- Purpose: ends the turn of an arm's turret on its base after slightly more than half a turn either way. A post on the base pushes this piece over until it lies against the turret.
- Datum: the axis of a level pin on the turret, pointing outward from the turning axis. The journal is 19.8 mm across and 26 mm long, between the turret's face and a 30 mm head.
- Post: 25 mm thick and 44 mm wide. Its top is a half round of 22 mm radius, centred 91 mm below the datum.
- Turret: two cast flanks, each parallel to a line through the datum at 50° from the vertical and 25 mm outside it. They give support up to about 90 mm from the pin.
- The base passes 146 mm below the datum.
- Load: 40 kN level from the post, at the drive's peak torque.
- It must hang down by itself between contacts. Dusty, wet shop.
- 4,000 a year.

The piece should be squeezed between post and turret, not bent. It is a straight bar, 50 mm wide, so its flank lies flat on the turret's when it has swung 50°. The post then touches the other flank 86 mm from the pin, still opposite the turret's support. The 40 kN becomes 40 / cos 50° = 62 kN across the bar, and goes straight through its width.

The bar reaches 124 mm below the eye's centre, which hangs 1.6 mm below the pin's. That takes it past the contact point, and leaves 20 mm above the base. The pin's end is a half round about the eye, so it can turn between the flanks. The far corners have a 5 mm radius.

At 25 mm thick, it has 1 mm of play along the journal. The 23 mm eye has 3.2 mm on the pin, so the bar falls back under its own weight.

The squeeze needs that much play. The turret's flanks are cast, and can lie 1 mm or more out of place to the pin, while a 20 mm eye would give only 0.1 mm each way. Where a flank lay too near, the bar would meet it beside the pin first, and the post would lever the eye against the pin. The 23 mm eye gives 1.6 mm each way, so the bar can settle flat, and the 30 mm head still keeps it on.

The outline is laser cut from S355 plate. The eye is drilled, as it is a bearing. The piece is then tumbled and blackened.

The part in build123d (millimetres):

```python
"""Swing stop. The origin is on the eye's axis, on the turret's side; z points outward and y down."""

import math
from build123d import *

HOME = Location()


def up(z):
    return Pos(0, 0, z)


def rect(x0, x1, y0, y1, r=0):
    """A rectangle as corner circles (x, y, r), anticlockwise."""
    return [(x1 - r, y1 - r, r), (x0 + r, y1 - r, r), (x0 + r, y0 + r, r), (x1 - r, y0 + r, r)]


STOP_T = 25
SWING_WIDTH = 50
SWING_LENGTH = 124
SWING_EYE = 23  # loose on the 19.8 mm pin, so that the bar settles flat on the turret's cast flanks


def outline(circles, at=HOME, inset=0):
    """The sketch that a belt makes round circles (x, y, r), anticlockwise; a negative r is a hollow corner."""
    rounds = [(Vector(x, y), r - inset) for x, y, r in circles]
    lines = []
    for (a, ra), (b, rb) in zip(rounds, rounds[1:] + rounds[:1]):
        normal = (b - a).normalized().rotate(Axis.Z, -math.degrees(math.acos((ra - rb) / (b - a).length)))
        lines.append((a + normal * ra, b + normal * rb))
    with BuildSketch(Plane(at)) as sketch:
        with BuildLine():
            for (start, end), (following, _) in zip(lines, lines[1:] + lines[:1]):
                Line(start, end)
                if (following - end).length > 1e-6:
                    TangentArc(end, following, tangent=end - start)
        make_face()
    return sketch.sketch


def slab(circles, z0, z1, at=HOME, mode=Mode.ADD, inset=0):
    return extrude(outline(circles, at * up(z0), inset), z1 - z0, Plane(at).z_dir, mode=mode)


def turned(profile, at=HOME, mode=Mode.ADD):
    """Revolves corners (r, z) or (r, z, fillet) about z."""
    with BuildSketch(Plane(at * Plane.XZ.location)) as half:
        Polygon(*[p[:2] for p in profile], align=None)
        for r, z, radius in (p for p in profile if len(p) == 3):
            fillet(half.vertices().sort_by_distance((r, z, 0))[0], radius)
    return revolve(half.sketch, Axis(at.position, Plane(at).z_dir), mode=mode)


def disc(d, z0, z1, at=HOME, mode=Mode.ADD, bore=0):
    return turned([(bore / 2, z0), (d / 2, z0), (d / 2, z1), (bore / 2, z1)], at, mode)


half = SWING_WIDTH / 2
with BuildPart() as part:
    slab([(0, 0, half), *rect(-half, half, 0, SWING_LENGTH, 5)[:2]], 0, STOP_T)
    disc(SWING_EYE, 0, STOP_T, mode=Mode.SUBTRACT)

result = part.part
```
